The middle section of a spectrometer's front cover; 150 a year.

Datum: bench level under the middle of the front; x right, y back, z up.
- The cover below ends at z = 209 at the rear, and its edge slopes by 0.6° down to z = 208.2 at the face; the one above starts at z = 325, level. Both have sides that run from (±70.2, 4) to (±71.5, 76) and a front that bulges to y = -4, with the corners between them rounded by 5 mm; this part continues them.
- The rear shell starts at y = 76.5.
- Inside stands a metal plate, 124 mm wide, front face at y = 14, 6.35 mm thick. It has 4.5 mm holes at x = ±49, z = 265, reached from behind, for tapping screws 3.5 x 16 mm.
- No fasteners may show in front.
- Indoor use, occasional knocks and solvent wipes; no other load.

The shape is a bulged U with blind bosses behind a clean face, so it is moulded, in PBT. ABS would miss the need for solvent wipes, as acetone dissolves it. The tool must allow for PBT's shrinkage of about 2%, against 0.5% for ABS. An error of 0.3% in that would change the height by 0.35 mm, nearly all of the 0.4 mm that the two seams have at the rear. So the tool is first cut for a slightly short part, and corrected after the first shots. The wall is 3 mm, and in the front it grows to 3.5 mm toward the corners.

It draws off forward. The sides already lean by 1°, and the upper and lower edges slope by 0.6°. At the rear the part runs from z = 209.2 to 324.8, with 0.2 mm to each neighbour. At the face each edge has drawn back a further 0.8 mm, and so has the edge of the cover below. This widens the seams there to 1.9 mm below and 1.0 mm above; I accept that as a visible shadow line.

Two 7 mm bosses reach back to the metal plate at y = 14. The 3.5 mm tapping screws come through the plate into holes 11.5 mm deep, 2.8 mm wide at the mouth and 2.4 mm at the bottom, which stop about 2.6 mm behind the visible face.

At their roots the bosses are 2.5 mm thick round the hole, on a wall of 3.3 mm. That is about 75%, where some 60% is the limit, so on a plain wall sink marks would be likely to show in front. The wall therefore has a ring groove round each root, on the inside, 1 mm deep and 2 mm wide, which leaves 2.3 mm. The largest ball that fits inside the root is then 3.25 mm across, no more than the wall's thickness. With a plain wall and holes 11 mm deep it would be 3.8 mm.

An upright groove, 1.2 mm wide and 0.8 mm deep, runs down the front at x = 26. It leaves 2.3 mm of wall.

CAD program (FreeCAD, mm):

```python
"""Door, moulded in PBT; drawn at its finished size, without the tool's allowance for shrinkage."""

import math
import FreeCAD as App
import Part
from FreeCAD import Vector

DRAFT, EDGE_DRAFT = 1, 0.6  # mouldings: walls; seats and seams
UP = Vector(0, 0, 1)
RIGHT = Vector(1, 0, 0)
REAR = Vector(0, 1, 0)


def slope(length, degrees=DRAFT):
    return length * math.tan(math.radians(degrees))


CASE_HALF, CASE_DEPTH, CASE_WALL, CASE_BULGE = 71.5, 250, 3, 8
CASE_Z = (40, 209, 325, 395)  # lower edge, two seams, crown
CASE_SEAM_Y = 76
FACE_Y = 14
DOOR_SCREWS = [Vector(x, FACE_Y, 265) for x in (-49, 49)]
DOOR_SEAM_X = 26
ROOT_GROOVE = (11.4, 1)  # across and deep; thins the wall round each boss against sink marks


def along_x(points, x0, x1):
    wire = Part.makePolygon([Vector(x0, y, z) for y, z in points + points[:1]])
    return Part.Face(wire).extrude(RIGHT * (x1 - x0))


def drafted_boss(tip, way, d, depth):
    """From its tip back along the way to its root, where it is wider."""
    return Part.makeCone(d / 2, d / 2 + slope(depth), depth, tip, way)


def case_body(wall):
    """The case's outer form, or with a wall the room inside it: upright, with a bulged front."""
    half, rear, corner = CASE_HALF - wall, CASE_DEPTH - wall, CASE_BULGE / 2 + wall
    cheek = half - slope(CASE_SEAM_Y - corner)
    plan = [(cheek, corner), (half, CASE_SEAM_Y), (half, rear), (-half, rear), (-half, CASE_SEAM_Y), (-cheek, corner)]
    points = [Vector(x, y, CASE_Z[0]) for x, y in plan]
    bulge = Part.Arc(points[-1], Vector(0, corner - CASE_BULGE, CASE_Z[0]), points[0])
    wire = Part.Wire(Part.makePolygon(points).Edges + [bulge.toShape()])
    body = Part.Face(wire).extrude(UP * (CASE_Z[3] - CASE_Z[0]))
    front_corners = [e for e in body.Edges if abs(e.CenterOfMass.y - corner) < 0.001]
    return body.makeFillet(5 - wall, front_corners)


def root_groove(screw, room):
    """Sinks the wall's inside, along its bulge, about one boss, which then fills the middle."""
    groove = drafted_boss(screw - REAR * FACE_Y, REAR, ROOT_GROOVE[0], FACE_Y)
    return groove.common(room.translated(REAR * -ROOT_GROOVE[1]))


def case_front(body, z0, z1, screws):
    """A band of the case's front, with bosses for the face plate's screws."""
    room = case_body(CASE_WALL)
    edge = slope(CASE_SEAM_Y + 10, EDGE_DRAFT)
    band = along_x([(-10, z0 + edge), (CASE_SEAM_Y, z0), (CASE_SEAM_Y, z1), (-10, z1 - edge)], -CASE_HALF - 1, CASE_HALF + 1)
    front = body.cut(room).common(band)
    for screw in screws:
        front = front.cut(root_groove(screw, room))
    for screw in screws:
        front = front.fuse(drafted_boss(screw, -REAR, 7, FACE_Y - 1))
    front = front.removeSplitter()
    for screw in screws:
        front = front.cut(drafted_boss(screw - REAR * (FACE_Y - 2.5), REAR, 2.4, FACE_Y - 2.5))
    return front


def sink(front, body, marks, depth):
    """Sinks the case's front by this depth, within the marks as seen from the front."""
    return front.cut(marks.cut(body.translated(REAR * depth)))


case = case_body(0)
door = case_front(case, CASE_Z[1] + 0.2, CASE_Z[2] - 0.2, DOOR_SCREWS)
seam = Part.makeBox(1.2, CASE_SEAM_Y, CASE_Z[2] - CASE_Z[1], Vector(DOOR_SEAM_X - 0.6, -10, CASE_Z[1]))
door = sink(door, case, seam, 0.8)  # its upright seam

result = door.removeSplitter()
Part.show(result)
```
